Two waterjets hang on this plate, which closes a boat's stern below the knee. Heights are from the underside of the boat's keel. The plate's foot rises at 20° from a point 5.6 mm up on the centre line to chines 915 mm out and 339 mm up, and its top edge is 500 mm up and 1,012 mm out. Each jet axis is 420 mm out and 312 mm up. In axes square to the bottom, each jet has a 76 mm spigot with an O-ring of 77 mm, four M10 screws on a 124 mm circle, and four more 121 mm to each side, 112 mm below and 66 mm above. Its waterway, 200 mm wide and 64 mm high, passes at the foot. Cylinder noses of 36 mm sit 248 mm out and 223 mm up, and G1 water inlets 720 mm out and 400 mm up. Each jet pushes 5 kN and each cylinder pulls 11.7 kN. Ten a year, in seawater.

Everything that drives the boat pulls on this plate, and it is welded round its edges under water, so I use 5083 and make it 10 mm thick. Bending stress grows with the inverse square of thickness, so a 6 mm plate would carry 2.8 times as much.

The plate is flat, and one laser program cuts outline and holes together, which keeps both jets' patterns true to each other. Spigot holes are 80 mm, so that the O-ring passes 1.5 mm clear of the cut edge on its way to its seat. The M10 screws get 11 mm holes, the cylinder noses 36.6 mm and the water inlets 34 mm. The waterways are notches open to the foot, where the bottom is cut away too. Between each notch and the nearest screw hole about 15 mm of plate remains.

The part in OpenSCAD (millimetres):

```openscad
// Lower transom, drawn lying flat: x runs to starboard from the centre line, y up from the underside of the boat's keel, z aft from the plate's inner face.

$fn = 96;

HALF_BEAM = 1180;
KNUCKLE_Z = 780;
DEADRISE = 20;
TRANSOM_KNEE_Z = 500;
FLARE = 0.6;
RISE = tan(DEADRISE);
THICK = 6;
TRANSOM_T = 10;
KEEL_Z = THICK * cos(DEADRISE);  // inside the bottom plating
JET_Y = 420;
JET_HEIGHT = 144;
JET_Z = KEEL_Z + JET_Y * RISE + JET_HEIGHT / cos(DEADRISE);
BORE = 200;
RAMP_L = 240;
RAMP_ANGLE = 15;
BODY_SCREWS = [for (y = [-121, 121], z = [-112, 66]) [y, z]];
SPIGOT_D = 76;
BUCKET_Z = 50;
BUCKET_LIFT = 60;
ARM_Y = 172;
HORN_R = 160;
HORN_Z = -HORN_R * cos(BUCKET_LIFT / 2);
RAM_NOSE = 36;
HOUSING_CIRCLE = 124;
WATER_WAY = [720, 400];
SIDES = [-1, 1];

// where the bottom meets the flared side
CHINE_Y = (HALF_BEAM - FLARE * (KNUCKLE_Z - KEEL_Z)) / (1 - FLARE * RISE);
CHINE_Z = KEEL_Z + CHINE_Y * RISE;
KNEE_Y = HALF_BEAM - FLARE * (KNUCKLE_Z - TRANSOM_KNEE_Z);

module ring(diameter, count, start = 45) {
    for (k = [0 : count - 1])
        rotate(start + 360 * k / count)
            translate([diameter / 2, 0])
                children();
}

module hull_section() {
    polygon([
        [0, KEEL_Z],
        [CHINE_Y, CHINE_Z],
        [KNEE_Y, TRANSOM_KNEE_Z],
        [-KNEE_Y, TRANSOM_KNEE_Z],
        [-CHINE_Y, CHINE_Z]
    ]);
}

module intake() {
    translate([0, -JET_HEIGHT])  // waterway
        square([BORE, 2 * RAMP_L * tan(RAMP_ANGLE)], center = true);
    circle(d = SPIGOT_D + 4);  // the O-ring passes clear of the cut edge
    ring(HOUSING_CIRCLE, 4)
        circle(d = 11);
    for (at = BODY_SCREWS)
        translate(at)
            circle(d = 11);
}

linear_extrude(TRANSOM_T)
    difference() {
        hull_section();
        for (side = SIDES) {
            // intakes lie on the V of the bottom; nozzles stand upright
            translate([side * JET_Y, JET_Z])
                rotate(side * DEADRISE)
                    intake();
            translate([side * (JET_Y - ARM_Y), JET_Z + BUCKET_Z + HORN_Z])
                circle(d = RAM_NOSE + 0.6);
            translate([side * WATER_WAY[0], WATER_WAY[1]])
                circle(d = 34);
        }
    }
```
